Behind the window of an instrument cover, something must keep the glass from being pushed inward. Datum is a flat shoulder in the aluminium cover, between 67 and 69.4 mm in diameter; depths run into the instrument.

The cover has an internal M69 x 0.75 thread from 1.1 to 4.5 mm deep. The glass is 66 mm across and its inner face lies 0.3 mm on the far side of the shoulder, bedded in wet silicone cement when this part goes in. The part must not press on the glass.

A 62 mm display bezel stands inside the part, and a 65 mm circuit board begins 4.8 mm deep. Under a metre of water the glass pushes inward with 20 N. The space is sealed and dry, at up to 70 °C. It is fitted once, from behind, with a simple tool, and we need 3,000 a year.

The load is only 20 N and the space is dry, so zinc-plated mild steel S235 is enough. A ring this thin would be mostly chips from solid bar, so I turn it from tube.

It carries an M69 x 0.75 thread and screws in until its front face meets the cover's shoulder. That metal stop leaves the 0.3 mm of cement between ring and glass, so tightening can't load the glass. The front edge is reduced to 68.4 mm, which helps to start the thread.

The 63 mm bore covers 1.5 mm of the glass all round and leaves 0.5 mm round the bezel. At 4 mm thick, the ring engages 2.9 mm of thread, nearly four turns, and stays 0.8 mm clear of the board. One slot, 4 mm wide and 1 mm deep, is milled straight across the back for a blade key. The wet cement sets against the ring and locks it.

The model, in CadQuery:

```python
"""Window ring."""

import cadquery as cq

RING_M = 69
RING_T = 4
RING_BORE = 63
RING_SLOT = (4, 1)

ring = (
    cq.Workplane("XY")
    .circle(RING_M / 2)
    .extrude(RING_T)
    .faces("<Z")
    .edges()
    .chamfer(0.3)
    .faces(">Z")
    .workplane()
    .hole(RING_BORE)
)

# for a blade key
slot_width, slot_depth = RING_SLOT
slot = (
    cq.Workplane("XY", origin=(0, 0, RING_T))
    .rect(RING_M + 1, slot_width)
    .extrude(-slot_depth)
)

result = ring.cut(slot)
```
